A turning camera on a sewer robot's arm needs a side plate that closes its housing against water and carries the camera module inside, 40 a year. From the camera's turning axis (y rearward, z up), the housing's face spans y −34 to 24 and z −20 to 52, narrowing to y 17 at the top, and has M3 threads at y ±14, z ±15; the module has M2 threads at y −3 and −18, z 31 and 45, for screws 6 mm long with a sealing ring under the head. The arm rolls about a line parallel to y, at z 0 and 82 mm inboard of the housing's face, and with the camera looking ahead nothing may come farther than 100 mm from that line. The plate meets grit and the pipe wall, but carries only the 20 g module.

With so little load, the screw heads set the thickness. At 4 mm, the M2 heads sink 2.5 mm deep and still clamp 1.5 mm of metal, and the M3 heads are countersunk flush, so nothing catches on the pipe.

The outline follows the housing's face, which gives a sealing film the whole rim. I mill the plate from 6061 in two set-ups and hard-anodise it against grit.

A square upper edge would lie at 86 mm out and 52 mm up, which is 100.5 mm from the roll line and too far. A 3.5 mm bevel along that edge brings it to 98.7 mm. A small blind mark, 2 mm across, lies near the rear edge.

CAD program (CadQuery, mm):

```python
"""Camera plate."""

import cadquery as cq

SIDES = (-1, 1)
CLEARANCE = {2: 2.4, 3: 3.4, 4: 4.5, 5: 5.5, 6: 6.6, 8: 9}
COUNTERBORE = {2: 4.3, 3: 6.5, 4: 8, 5: 10, 6: 11, 8: 14}
DRILL_POINT = 0.18  # height of a 140 degree point, in diameters

PLATE_BEVEL = 3.5

CAMERA_OUT = -82
CAMERA_PLATE_X = -86
CAMERA_FRONT, CAMERA_REAR, CAMERA_BOTTOM, CAMERA_TOP = -34, 20, -20, 52
CAMERA_SIDE = [
    (CAMERA_FRONT, CAMERA_BOTTOM, 16),
    (CAMERA_REAR + 4, CAMERA_BOTTOM, 12),
    (CAMERA_REAR + 4, 17, 8),
    (CAMERA_REAR - 3, 22, 6),
    (CAMERA_REAR - 3, CAMERA_TOP, 3),
    (CAMERA_FRONT, CAMERA_TOP, 2),
]
CAMERA_SCREWS = [(a * 14, b * 15) for a in SIDES for b in SIDES]
MODULE_SCREWS = [(y, z) for y in (-3, -18) for z in (31, 45)]
PLATE_MARK = (19, 0)

plate = (
    cq.Workplane("YZ", origin=(CAMERA_PLATE_X, 0, 0))
    .polyline([(y, z) for y, z, _ in CAMERA_SIDE])
    .close()
    .extrude(CAMERA_OUT - CAMERA_PLATE_X)
)
for y, z, radius in CAMERA_SIDE:
    corner = ((CAMERA_PLATE_X + CAMERA_OUT) / 2, y, z)
    plate = plate.edges("|X").edges(cq.selectors.NearestToPointSelector(corner)).fillet(radius)

# Bevels the upper outer edge that runs along y.
bevel = (
    cq.Workplane("XZ", origin=(CAMERA_PLATE_X, CAMERA_REAR, CAMERA_TOP))
    .polyline([(0, -PLATE_BEVEL), (0, 0), (PLATE_BEVEL, 0)])
    .close()
    .extrude(CAMERA_REAR - CAMERA_FRONT)
)
plate = plate.cut(bevel)

d, depth = 2, 2
mark = (
    cq.Workplane("XY", origin=(CAMERA_PLATE_X, *PLATE_MARK))
    .polyline([(0, 0), (0, d / 2), (depth, d / 2), (depth + DRILL_POINT * d, 0)])
    .close()
    .revolve(360, (0, 0), (1, 0))
)
plate = plate.cut(mark)

# The outer face, seen from outside: x runs to the front, y runs up.
outer_face = cq.Plane(origin=(CAMERA_PLATE_X, 0, 0), xDir=(0, -1, 0), normal=(-1, 0, 0))

# For ISO 10642 heads.
plate = (
    plate.copyWorkplane(cq.Workplane(outer_face))
    .pushPoints([(-y, z) for y, z in CAMERA_SCREWS])
    .cskHole(CLEARANCE[3], 2.24 * 3, 90)
)
plate = (
    plate.copyWorkplane(cq.Workplane(outer_face))
    .pushPoints([(-y, z) for y, z in MODULE_SCREWS])
    .cboreHole(CLEARANCE[2], COUNTERBORE[2], 2.5)
)

result = plate
```
